Goods of up to 120 kg stand on the folding platform of a hand truck. Its tube frame needs a load surface.

Positions are from the frame's front face (x = 0) and centreline (y = 0).

- The tubes that carry the surface are 25 mm wide, with tops level. The front tube starts at x = 0, ribs are centred at x = 140, 267 and 390, and the side tubes' outer faces lie at y = ±239.
- The tubes have 4.1 mm holes at x = 33, 215 and 397 on y = ±226.5; at x = 12.5 on y = 0 and ±205; and at (390, 0).
- One foot of an appliance can press with 400 N on a 50 mm square.
- When the platform folds up, the truck's posts stand 4 mm from the tubes' top faces. Everything on top must fit in that gap.
- Wet goods and grit are normal.
- 1,000 are needed each year.

Two facts set the thickness: the 4 mm gap to the posts, and the bays between the ribs. A dome rivet head stands 1.7 mm high, so a 2 mm sheet makes 3.7 mm in all and fits.

The widest bay is 102.5 mm. A 400 N foot, 50 mm long, gives 400 × (102.5/4 − 50/8) = 7,750 N mm. Taken by a 100 mm strip of 2 mm sheet, that is 116 MPa, below the yield of 5052-H32. This alloy also stands up to wet use.

The blank is laser-cut, flat, 408 × 472 mm. It stays 3 mm inside the frame at the front and sides, so the tubes take the knocks and no sheet edge sticks out there. Corners have a 5 mm radius. Ten 4.1 mm holes match the frame's, and blind rivets need access from above only.

CAD program (CadQuery, mm):

```python
"""Deck. Here x = 0 is the posts' front face, 535 mm behind the frame's front face; z = 0 is the sheet's underside."""

import cadquery as cq

HALF_WIDTH = 241.5
POST_W = 30
POST_Y = HALF_WIDTH - POST_W / 2
FRAME_W = 25
NOSE_X = -535
RIB_X = (-395, -268, -145)  # the deck lies on all three
DECK_T, DECK_X0, DECK_X1, DECK_HALF = 2, -532, -124, 236
SIDE_RIVET_X, NOSE_RIVET_Y = (-502, -320, -138), (-205, 0, 205)
DECK_RIVETS = [(x, s * POST_Y) for x in SIDE_RIVET_X for s in (-1, 1)] + [(NOSE_X + FRAME_W / 2, y) for y in NOSE_RIVET_Y] + [(RIB_X[-1], 0)]

deck = (
    cq.Workplane("XY")
    .moveTo((DECK_X0 + DECK_X1) / 2, 0)
    .rect(DECK_X1 - DECK_X0, 2 * DECK_HALF)
    .extrude(DECK_T)
    .edges("|Z")
    .fillet(5)
    .faces(">Z")
    .workplane(origin=(0, 0, 0))
    .pushPoints(DECK_RIVETS)
    .hole(4.1)
)

result = deck
```
